- Separates two windings of the small flyback transformer that makes an inverter's 24 V supply from its DC link of up to 1,100 V.
- Inside it lies the first half of the primary, 15.8 mm in diameter. The secondary is wound straight on to it.
- Both windings use triple-insulated wire, and should couple closely.
- The bobbin's flanges are 21 mm apart and 25.2 mm in diameter.
- The layers still to come need 4.4 mm of build, and must not stand out past the flanges, as a ferrite core closes round them.
- It works in the warm air of a sealed box.
- One a unit: 4,000 a year.

The flanges leave (25.2 − 15.8) / 2 = 4.7 mm above the inner primary, and the later layers take 4.4 mm. So 0.3 mm is all that this barrier may use. I make it 0.2 mm thick, which keeps 0.1 mm in hand for uneven winding.

It can be so thin because both wires carry triple insulation of their own; the barrier adds to that and does not replace it. A thin layer also keeps primary and secondary close, which holds the leakage inductance down.

Polyester tape suits this. It is wound on the bobbin between the two windings, in the same set-up, and follows the primary without a tool of its own. A ready-made tube could not pass the flanges.

The tape fills the full 21 mm from flange to flange. If it were narrower, the secondary's end turns could slip down beside it on to the primary.

CAD program (CadQuery, mm):

```python
"""Supply barrier."""

import cadquery as cq

FORMER_TUBE = 13.4
WINDING_L = 21
SUPPLY_BUILDS = {  # all wires are triple-insulated; the split primary keeps the leakage low
    "primary": 1.2, "barrier": 0.2, "secondary": 2.8, "outer barrier": 0.2, "outer primary": 1.2, "wrap": 0.2}
layer = "barrier"

bore = FORMER_TUBE + 2 * sum([*SUPPLY_BUILDS.values()][:[*SUPPLY_BUILDS].index(layer)])
winding = (
    cq.Workplane("XY")
    .circle(bore / 2 + SUPPLY_BUILDS[layer])
    .circle(bore / 2)
    .extrude(WINDING_L / 2, both=True)
)

result = winding
```
